Four upright posts guide the lifting carriage of a warehouse robot. If the upper limit sensor fails, something on top of each post must stop the carriage. That is this part.

- Post: 30 mm diameter with a 1 mm chamfer at its flat top. Its end may be drilled and tapped.
- Carriage sleeve: slides on the post. Its upper mouth is 38 mm in bore and passes over your part before the stop. Below the mouth, a flat step leads to a 34 mm bore with a 0.5 mm chamfer; the step must land on your part.
- Above: with the lift down, the load plate is 13 mm over the post's top.

The motor can push up with 13 kN in all, shared by the four posts. The part must come off so that the carriage can be lifted out.

The washer has to pass a 38 mm mouth and still catch the step, whose flat begins at 35 mm. I make it 37 mm, which leaves 0.5 mm all round and a landing ring 1 mm wide. Its area is π/4 × (37² − 35²) = 113 mm², so a quarter of 13 kN presses with 29 MPa.

With so narrow a ring, centring matters. One M6 countersunk screw holds the washer, and its cone centres it on the post. The head also lies flush: the washer's top is 7 mm under the load plate, where a standing M6 cap head would leave 1 mm. The screw's 20 mm² carry 3.3 kN at about 160 MPa.

The step pushes the washer's rim up while the screw's head holds its middle down, so it bends about the head; the post gives no support. Across a diameter, half the load, 1.63 kN, has a lever of about 8.3 mm, which makes 13.5 Nm. At 6 mm thick the section left beside the hole has about 160 mm³, so it sees 85 MPa on average and about 200 MPa at the hole's edge. Cold-drawn free-cutting bar yields at 300 MPa or more, and holds. 2.6 mm of straight hole remains below the countersink. The washer is turned and parted from free-cutting bar, then tumbled and zinc plated.

The model, in CadQuery:

```python
"""Stop washer."""

import cadquery as cq

CLEAR = {3: 3.4, 4: 4.5, 5: 5.5, 6: 6.6, 8: 9, 10: 11}  # ISO 273 clearance holes
SUNK_HEAD = 2.24  # ISO 10642: head over thread
STOP_D, STOP_T = 37, 6

washer = (
    cq.Workplane("XY")
    .circle(STOP_D / 2)
    .extrude(STOP_T)
    .faces(">Z")
    .workplane()
    .cskHole(CLEAR[6], SUNK_HEAD * 6, 90)
)

result = washer
```
